An underwater lamp has a round glass window, 27 mm across and 3 thick, lying on an O-ring on the lamp body's flat front, and a ring is needed to hold it there. Seen from that front face and the lamp's axis, the body is 40 mm across with four M2.5 threads, 5.5 deep, on a 33 mm circle at 45° to the vertical, and the light leaves through a lens 19 mm wide. Sea water at up to 2.0 MPa presses the glass inward, so the ring bears only the O-ring's push and knocks from the quay; 300 are made a year.

The load is small, so shape and corrosion decide. I turn the ring from 6061-T6 bar, 40 mm across to match the body. The alloy resists sea water by itself, but bare it pits where stainless screws touch it. The ring is therefore anodised all over after milling, and its screws are set in wet sealant.

It is 6 mm thick. A recess 27.3 mm wide and 3 mm deep takes the glass, so that the screws press the ring onto the body and not only onto the window. In it a pane of 3.1 mm would hold the ring 0.1 mm off the body and take all the screws' force. The recess's depth is therefore toleranced at 3.00 to 3.03 mm, and I ask the window's designer for glass 2.9 to 3.0 mm thick, so that the ring always seats on the body. Anodising thickens the recess's floor and the ring's back alike, and leaves that depth as it is. The O-ring, of 1.5 mm cord, stands 0.35 mm out of its groove, so even a 2.9 mm pane in the deepest recess still squeezes it by 0.22 mm, or 15%, before the sea presses too. A recess of 3.1 mm would take the thicker pane, but leave a 2.9 mm one only 0.15 mm of squeeze, or 10%. A lip with a 24 mm opening overlaps the glass by 1.5 mm and leaves the 19 mm lens free.

The screw heads are sunk 2.6 mm, so they do not stand out and catch. A closed pocket, 5.2 mm wide on that circle, would leave only 0.9 mm of wall at the rim. The pockets therefore run out through the rim, which is easier to mill and lets silt wash out. Under each head 3.4 mm of metal remains, so an 8 mm screw reaches 4.6 mm into the body without bottoming.

The part in FreeCAD (millimetres):

```python
"""Bezel, anodised all over after milling."""

import math
import FreeCAD as App
import Part
from FreeCAD import Vector

CLEAR = {2.2: 2.4, 2.5: 2.9, 3: 3.4, 4: 4.5, 5: 5.5, 6: 6.6}
LEAD_IN = 0.5
EDGE_BREAK = 0.4
CAP_SCREWS = 6
LAMP_D = 40
LAMP_PCD = 33
BEZEL_T, BEZEL_BORE, BEZEL_SINK, PANE_D, PANE_T = 6, 24, (5.2, 2.6), 27, 3
BEZEL_RECESS = PANE_D + 0.3


def polar(radius, degrees):
    return radius * math.cos(math.radians(degrees)), radius * math.sin(math.radians(degrees))


def bolt_circle(diameter, count=CAP_SCREWS, first=90):
    return [polar(diameter / 2, first + 360 * k / count) for k in range(count)]


LAMP_SCREWS = bolt_circle(LAMP_PCD, 4, 45)

bezel = Part.makeCylinder(LAMP_D / 2, BEZEL_T)
bezel = bezel.cut(Part.makeCylinder(BEZEL_BORE / 2, BEZEL_T))
top_edges = [e for e in bezel.Edges if abs(e.CenterOfMass.z - BEZEL_T) < 1e-3]
bezel = bezel.makeChamfer(LEAD_IN, top_edges)
bezel = bezel.cut(Part.makeCylinder(BEZEL_RECESS / 2, PANE_T))  # 3.00 to 3.03 deep, for glass of 2.9 to 3.0
recess_edges = [
    e for e in bezel.Edges
    if isinstance(e.Curve, Part.Circle)
    and abs(e.CenterOfMass.z) < 1e-3
    and abs(e.Curve.Radius - BEZEL_RECESS / 2) < 1e-3
]
bezel = bezel.makeChamfer(EDGE_BREAK, recess_edges)
for x, y in LAMP_SCREWS:
    bezel = bezel.cut(Part.makeCylinder(CLEAR[2.5] / 2, BEZEL_T, Vector(x, y, 0)))

# the screws' recesses run out at the rim
r = BEZEL_SINK[0] / 2
run_out = LAMP_PCD / 2
profile = Part.Wire([
    Part.Arc(Vector(0, r, 0), Vector(-r, 0, 0), Vector(0, -r, 0)).toShape(),
    Part.LineSegment(Vector(0, -r, 0), Vector(run_out, -r, 0)).toShape(),
    Part.LineSegment(Vector(run_out, -r, 0), Vector(run_out, r, 0)).toShape(),
    Part.LineSegment(Vector(run_out, r, 0), Vector(0, r, 0)).toShape(),
])
sink = Part.Face(profile).extrude(Vector(0, 0, -BEZEL_SINK[1]))
for x, y in LAMP_SCREWS:
    angle = math.degrees(math.atan2(y, x))
    place = App.Placement(Vector(x, y, BEZEL_T), App.Rotation(Vector(0, 0, 1), angle))
    bezel = bezel.cut(sink.transformed(place.toMatrix()))

result = bezel
Part.show(result)
```
